A storage locker on a desert vehicle needs a door skin that folds down about a hinge along its lower edge. Taking the hinge's axis as datum, the opening is 466 mm long and runs from 32 to 160 mm above it. A foam seal round the opening reaches 245 mm to each side of the middle and 172 mm up. The locker's face ends at 267 mm to each side and 183 mm up. The hinge is 480 mm long, with a 4.8 mm knuckle and a leaf that rises 16 mm behind the skin. A quarter-turn latch with a 22 mm neck and an anti-rotation key sits at mid-length, 135 mm up. A separate pan, welded on behind the skin, stiffens it. It is opened by hand, in sun and blowing sand; 40 are made a year.

Because the pan behind gives the stiffness, the skin can be one flat sheet: DC01, 1.5 mm thick and about 1 kg, light enough to open with one hand.

It measures 500 × 171 mm. This covers the seal with 5 mm to spare at each end and 3 mm at the top, so the foam presses on sheet everywhere and is shaded from the sun. The lower edge starts 4 mm above the hinge's axis, which clears the knuckle by 1.6 mm as the door swings.

The latch's hole is 22.3 mm, with a 3.2 mm wide recess at the top for the key; without it, turning the latch would turn its housing too. The corners have a 4 mm radius, so they do not catch hands.

Everything is cut by laser in one pass. Both faces are then brushed to break the edges by 0.3 mm, because a bare laser-cut edge can cut a hand and paint runs thin on it. The skin is painted after the hinge's leaf and the pan are welded on, so the paint also covers the welds.

The model, in build123d:

```python
"""Hatch. The origin lies on the hinge's axis."""

from build123d import *

X = Vector(1, 0, 0)
Z = Vector(0, 0, 1)
PANEL_HOLE = 22.3
PANEL_KEY = (3.2, 24.1)  # the key recess, which keeps a fitting from turning: its width, and the size over it and the hole
SKIN = 1.5
LEDGE_X = 595
HATCH_L = 500
HATCH_Z = (984, 1155)
HINGE_Z = 980
LATCH_Z = 1115
HINGE_X, HATCH_X = LEDGE_X + 2.5, LEDGE_X + 2


def both_sides(half):
    """A closed outline from its right half."""
    return [*half, *[(-u, v) for u, v in reversed(half)]]


def facing(point, out):
    """The plane at a point that looks along out; its y points up, or forward if it lies level."""
    return Plane(point, x_dir=Z.cross(out) if abs(out.Z) < 0.99 else X, z_dir=out)


def slab(plane, outline, thickness, radius=0, mode=Mode.ADD):
    """Extrudes a polygon from a plane."""
    with BuildSketch(plane) as sketch:
        Polygon(*outline, align=None)
        if radius:
            fillet(sketch.vertices(), radius)
    extrude(sketch.sketch, amount=thickness, dir=plane.z_dir, mode=mode)


def rods(points, way, diameter, length, mode=Mode.ADD):
    """Cylinders that start at the points."""
    with Locations(*[Plane(p, z_dir=way) for p in points]):
        Cylinder(diameter / 2, length, align=(Align.CENTER, Align.CENTER, Align.MIN), mode=mode)


def holes(points, way, diameter, reach=12):
    """Holes through the wall at the points."""
    rods([Vector(p) - Vector(way) * reach for p in points], way, diameter, 2 * reach, Mode.SUBTRACT)


def keyed_holes(points, way):
    """Panel holes with the key recess at the top."""
    width, over = PANEL_KEY
    holes(points, way, PANEL_HOLE)
    for point in points:
        slab(facing(point, way).offset(-6), both_sides([(width / 2, 0), (width / 2, over - PANEL_HOLE / 2)]), 12, mode=Mode.SUBTRACT)


with BuildPart() as hatch:
    slab(Plane.YZ.offset(HATCH_X - HINGE_X), both_sides([(HATCH_L / 2, z - HINGE_Z) for z in HATCH_Z]), SKIN, 4)
    keyed_holes([(0, 0, LATCH_Z - HINGE_Z)], X)

result = hatch.part
```
